Behind the elbow reducer of a robot we need a barrier that keeps its grease out of the hollow forearm. Depths are from the reducer's seat, on the reducer's axis.

The forearm has a 134 mm bore that ends in a shoulder at depth 23; below it the opening is 116 mm. The reducer's body fills the bore to depth 16. Its planet wheels turn within 104.4 mm diameter down to 23.5. New grease enters through a 5 mm hole in the bore's side, centred at depth 18. The motor's pinion comes through on the axis with a 20 mm sealing surface.

A 30 mm drive tube spins crosswise behind, its axis at depth 45 and 35 mm to one side of the reducer's. There is no load beyond the grease itself. 400 a year.

Depth is scarce here: the planets end at 23.5 mm and the drive tube begins at 30. A floor from 25 to 27.5 mm leaves 1.5 mm on one side and 2.5 on the other.

So it is a shallow pan, turned from 6061-T6. A rim of 133.9 mm, 3 mm thick, lies on the shoulder and is set in retaining compound, which seals it and saves screws. The rim ends at depth 20, so grease enters through the 4 mm gap below the reducer. The wall is 107 mm inside, 1.3 mm clear of the planets, and 112 outside, which passes the 116 mm opening.

A hub of 36 mm in the middle holds a 20 × 30 × 7 lip seal for the pinion. It reaches to depth 34, beside the drive tube and 5.5 mm clear of it.

The model, in CadQuery:

```python
"""Grease pan."""

import cadquery as cq

LEAD = 0.5  # lead-in chamfer
GLUE_GAP = 0.1
ELBOW_GEAR_BODY = 134
ELBOW_SEAL_OUTSIDE, ELBOW_SEAL_WIDTH = 30, 7
PAN_SEAT, PAN_FLANGE, PAN_FLOOR, PAN_D, PAN_WALL = 23, 3, 25, 112, 2.5  # PAN_SEAT and PAN_FLOOR are depths from the reducer's seat, which is z = 0; depth runs toward -z


def turned(profile):
    """Revolves corners (diameter, z) about the z axis."""
    return cq.Workplane("XZ").polyline([(d / 2, z) for d, z in profile]).close().revolve(360, (0, 0), (0, 1))


def ring(outside, inside):
    """A closed profile from an outside and an inside that both run toward +z."""
    return [*outside, *inside[::-1]]


def nose(d, z, way):
    """The two corners of a chamfered shaft end; way is 1 at the upper end and -1 at the lower."""
    return [(d, z - way * LEAD), (d - 2 * LEAD, z)][::way]


def mouth(d, z, way):
    """The two corners of a bore's lead-in."""
    return [(d, z - way * LEAD), (d + 2 * LEAD, z)][::way]


PAN_RIM, PAN_END = PAN_FLANGE - PAN_SEAT, -PAN_FLOOR - ELBOW_SEAL_WIDTH - 2
GREASE_PAN = (
    [
        *nose(36, PAN_END, -1),
        (36, -PAN_FLOOR - PAN_WALL),
        *nose(PAN_D, -PAN_FLOOR - PAN_WALL, -1),
        (PAN_D, -PAN_SEAT),
        *nose(ELBOW_GEAR_BODY - GLUE_GAP, -PAN_SEAT, -1),
        (ELBOW_GEAR_BODY - GLUE_GAP, PAN_RIM),
    ],
    [
        *mouth(ELBOW_SEAL_OUTSIDE, PAN_END, -1),
        (ELBOW_SEAL_OUTSIDE, PAN_END + ELBOW_SEAL_WIDTH + LEAD),
        (24, PAN_END + ELBOW_SEAL_WIDTH + LEAD),
        (24, -PAN_FLOOR),
        (PAN_D - 2 * PAN_WALL, -PAN_FLOOR),
        (PAN_D - 2 * PAN_WALL, PAN_RIM),
    ],
)

# keeps the elbow reducer's grease out of the forearm; the filler opens between its rim and the reducer
pan = turned(ring(*GREASE_PAN))

result = pan
```
